This cover hides the wheels and electronics of an indoor robot and takes knocks from feet and trolleys. Heights are from the floor, distances from the robot's centre. Five lugs carry it from inside, one in front and two on each flank; their faces stand 242.2 mm out at 34 mm height and lean inward by 2.6 degrees, and its rim rests at 32 mm. The tyres reach 217.5 mm sideways and 154 mm up. Above it is a round skirt, a cone of radius 186 mm at 310 mm height that widens by 0.145 mm per mm downward. The skirt's lower edge is 190 mm high in front, 310 at the sides and 318 behind. A trim ring 9 mm wide stands on the cover, 19 mm under that edge. At the back, a panel 150 mm wide and 116 mm high must show. The floor space is 550 mm square. Paint must bear disinfectant. 100 a year.

A large, plain skin at 100 a year suits thermoformed ABS, which needs only a one-sided tool. I form it over a raised tool, because the face that touches the tool comes out truest, and here that is the inside, where the lugs are bonded.

The foot is a square of 490 mm with 111 mm corners. Its wall leans 2.6 degrees, which matches the lugs and lets the part off the tool. Beside the middle of each tyre the wall stays upright to about 172 mm, so a tyre at its highest, 154 mm, has 19 mm of air beside it. In front nothing needs that height, and the wall turns inward at 115 mm.

From there a slope runs up to the round skirt line and ends in a ledge 11 mm wide, which seats the trim ring. The wall is 2.7 mm, with small blends at both turns. A router then opens the top and cuts the rear notch, 156 mm wide and up to 120 mm high.

The part in build123d (millimetres):

```python
"""Base cover."""

import math
from bisect import bisect
from build123d import *

BASE_W, BASE_R, BASE_Z, BASE_DRAFT = 490, 111, 32, 2.6
BASE_WALL, BASE_LEDGE, BASE_BLEND = 2.7, 11, 3
BASE_EDGE = [(0, 115), (38, 115), (50, 121), (65, 150), (85, 172), (115, 170), (140, 164), (180, 164)]  # bearing, top of the upright wall
PORT_W, PORT_TOP = 156, 120  # notch for the rear panel
SKIRT_R = 186
SKIRT_Z = 310
SKIRT_TAPER = 0.145
SKIRT_LOW = [(0, 190), (15, 190), (21, 194), (27, 206), (39, 236), (54, 268), (70, 293), (90, 310), (120, 318), (180, 318)]
RECESS = 19  # between base cover and skirt
CUT = Mode.SUBTRACT


def sin(a):
    return math.sin(math.radians(a))


def cos(a):
    return math.cos(math.radians(a))


def tan(a):
    return math.tan(math.radians(a))


def curve(rows, x):
    """The values at x of a smooth curve through the rows that never overshoots them."""
    xs = [r[0] for r in rows]
    k = min(max(bisect(xs, x) - 1, 0), len(rows) - 2)
    rate = lambda i: [(v - u) / (xs[i + 1] - xs[i]) for u, v in zip(rows[i][1:], rows[i + 1][1:])]
    slope = lambda i: [2 * p * q / (p + q) if p * q > 0 else 0 for p, q in zip(rate(max(i - 1, 0)), rate(min(i, len(rows) - 2)))]
    h = xs[k + 1] - xs[k]
    t = (x - xs[k]) / h
    return [(1 + 2 * t) * (1 - t) ** 2 * a + t * (1 - t) ** 2 * h * p + t * t * (3 - 2 * t) * b + t * t * (t - 1) * h * q
            for a, b, p, q in zip(rows[k][1:], rows[k + 1][1:], slope(k), slope(k + 1))]


def level(rows, a):
    """The height at bearing a of an edge that is alike on left and right."""
    return curve([(-rows[1][0], rows[1][1]), *rows, (360 - rows[-2][0], rows[-2][1])], abs((a + 180) % 360 - 180))[0]


def polar(r, a, z):
    return Vector(r * sin(a), -r * cos(a), z)


def loop(points):
    return Wire([Edge.make_spline(list(points), periodic=True, parameters=list(range(len(points) + 1)))])


def rings(profile, step=5):
    """profile(bearing) gives the corners of a section; this gives each corner's points all round."""
    return list(zip(*(profile(-180 + k * step) for k in range(round(360 / step)))))


def swept(section, smooth=(), capped=False):
    """The solid that a section sweeps. smooth: (first, last) rings that one curved face joins. capped: flat ends in place of a closed section."""
    wires, ends, faces, k = [loop(r) for r in section], dict(smooth), [], 0
    while k < len(wires) - capped:
        last = ends.get(k, k + 1)
        faces += Shell.make_loft([wires[i % len(wires)] for i in range(k, last + 1)]).faces() if k in ends else [
            Face.make_surface_from_curves(wires[k].edge(), wires[last % len(wires)].edge())]
        k = last
    return Solid(Shell(faces + ([Face(wires[0]), Face(wires[-1])] if capped else []))).fix()


def under(point, a, s, depth, middle):
    """The point that lies so deep under the surface point(a, s)."""
    p = point(a, s)
    if not depth:
        return p
    normal = (point(a + 0.1, s) - point(a - 0.1, s)).cross(point(a, s + 0.001) - point(a, s - 0.001)).normalized()
    return p + normal * math.copysign(depth, normal.dot(Vector(middle) - p))


def skirt_r(z):
    return SKIRT_R - SKIRT_TAPER * (z - SKIRT_Z)


def base_r(a, z):
    """From the middle to the base's upright wall."""
    s, c = sorted((abs(sin(a)), abs(cos(a))))
    flat, r = BASE_W / 2 - BASE_R, BASE_R - (z - BASE_Z) * tan(BASE_DRAFT)
    if s * (flat + r) <= c * flat:
        return (flat + r) / c
    return flat * (s + c) + math.sqrt(r * r - (flat * (c - s)) ** 2)


def base_section(a, depth):
    """Foot, blend, slope, blend and ledge of the base cover, so deep under its outside."""
    def corner(b, k):
        edge, top = level(BASE_EDGE, b), level(SKIRT_LOW, b) - RECESS
        r, z = ((base_r(b, BASE_Z), BASE_Z), (base_r(b, edge), edge), (skirt_r(top), top), (skirt_r(top) - BASE_LEDGE, top))[k]
        return polar(r, b, z)

    def on(k, distance):
        length = (corner(a, k + 1) - corner(a, k)).length
        share = distance / length if distance > 0 else 1 + distance / length
        below = polar(150, a, -100)
        return under(lambda b, s: corner(b, k) * (1 - s) + corner(b, k + 1) * s, a, share, depth, below)

    def blend(k):
        start, end = on(k - 1, -BASE_BLEND), on(k, BASE_BLEND)
        turn = (on(k - 1, 0) - start).normalized() - (on(k, 2 * BASE_BLEND) - end).normalized()
        return start, (start + end) / 2 + turn * ((end - start).length / 8), end

    ramp = math.asin((corner(a + 0.1, 3) - corner(a - 0.1, 3)).normalized().Z)
    return [corner(a, 0) - polar(depth, a, 0), *blend(1), *blend(2), corner(a, 3) - Vector(0, 0, depth / math.cos(ramp))]


with BuildPart() as cover:
    add(swept(rings(lambda a: base_section(a, 0) + base_section(a, BASE_WALL)[::-1], 3), [(1, 3), (4, 6), (9, 11), (12, 14)]))
    with BuildSketch(Plane.XZ.offset(-BASE_W / 2)):
        with Locations((0, 0)):
            RectangleRounded(PORT_W, 2 * PORT_TOP, 6)
    extrude(amount=10, both=True, mode=CUT)

result = cover.part
```
